In the drive of a robot's brush roller, the last two gears stand too far apart to meet. This gear bridges them. Heights run from the post that it runs on, on its own axis.

- Fixed steel pin, 2 mm thick.
- Driven by a nylon pinion, 11 teeth, 15.6 mm away, at −0.3 to 5.1 mm.
- Drives a nylon gear, 18 teeth, 18.4 mm away, at 0.2 to 5.2 mm.
- Both are module 0.8, 20°, and shifted out by 0.3 module.
- The post is 3.8 mm across; the cover's boss, 5 mm across, faces it at 5.2 mm.
- Roller torque: 0.06 N m in use and 0.13 N m in a jam, at 1,200 rpm.
- Greased and closed in; must run quietly.
- 50,000 a year.

Both distances lead to the same wheel: 2 × 15.6 / 0.8 − 11 = 28 teeth, and 2 × 18.4 / 0.8 − 18 = 28. It is shifted in by 0.3 module to suit its mates. The gear turns at 1,200 × 18 / 28 = 770 rpm.

Both neighbours are nylon, so I choose acetal, which runs well against it and on the steel pin. Moulding makes the teeth and bore in one shot.

In a jam each mesh carries 0.13 / 0.0072 = 18 N. With that on one tooth's tip, the root sees 6 × 18 × 1.76 / (4.8 × 1.2²) = 27 MPa, less than half of what acetal bears.

The gear is 4.8 mm wide and keeps 0.4 mm of end play. A dish 2.4 mm deep in one face leaves a web of 2.4 mm, and a hub and a rim of about 2 mm each. Even walls shrink evenly and keep the teeth round. The 2.2 mm bore runs free on the pin.

The part in CadQuery (millimetres):

```python
"""Idler gear. The post that it runs on ends at z = 3.6, where the brief's heights start."""

import math
import cadquery as cq

STEEP = 0.6
LAND = 2.6
COARSE = 0.8
SHIFT = 0.3
BACKLASH = 0.12
IDLER_T = 28
PIN_BORE = 2.2


def teeth(workplane, module, count):
    """Involute spur teeth of 20 degrees; wheels are shifted in."""
    shift = -SHIFT
    pressure = math.radians(20)
    pitch = module * count / 2
    base, root, tip = pitch * math.cos(pressure), pitch - (1.25 - shift) * module, pitch + (0.95 + shift) * module
    middle = base + 0.45 * (tip - base)
    thickness = module * (math.pi / 2 + 2 * shift * math.tan(pressure)) - BACKLASH / 2

    def involute(r):
        a = math.acos(min(base / r, 1))
        return math.tan(a) - a

    def at(r, way, k):
        half = thickness / (2 * pitch) + involute(pitch) - involute(r)
        a = 2 * math.pi * k / count + way * half
        return r * math.cos(a), r * math.sin(a)

    profile = workplane.moveTo(*at(root, -1, 0))
    for k in range(count):
        profile = (
            profile.lineTo(*at(base, -1, k))
            .threePointArc(at(middle, -1, k), at(tip, -1, k))
            .lineTo(*at(tip, 1, k))
            .threePointArc(at(middle, 1, k), at(base, 1, k))
            .lineTo(*at(root, 1, k))
            .lineTo(*at(root, -1, k + 1))
        )
    return profile.close()


def turned(points):
    """Revolves a section of (radius, z) about the upright."""
    return cq.Workplane("XZ").polyline(points).close().revolve(360, (0, 0, 0), (0, 1, 0))


def hole(z0, z1, d, lead):
    """A hole that opens at z0, with a lead-in, and narrows to a straight land of diameter d that ends at z1."""
    mouth = d / 2 + (z1 - z0 - LAND - lead) * math.tan(math.radians(STEEP))
    return turned([(0, z0), (mouth + lead, z0), (mouth, z0 + lead), (d / 2, z1 - LAND), (d / 2, z1), (0, z1)])


gear = (
    teeth(cq.Workplane("XY", origin=(0, 0, 3.8)), COARSE, IDLER_T)
    .extrude(8.6 - 3.8)
    .cut(turned([(3, 8.6), (3.2, 6.2), (7.8, 6.2), (8, 8.6)]))
    .cut(hole(3.8, 8.6, PIN_BORE, lead=0.2))
)

result = gear
```
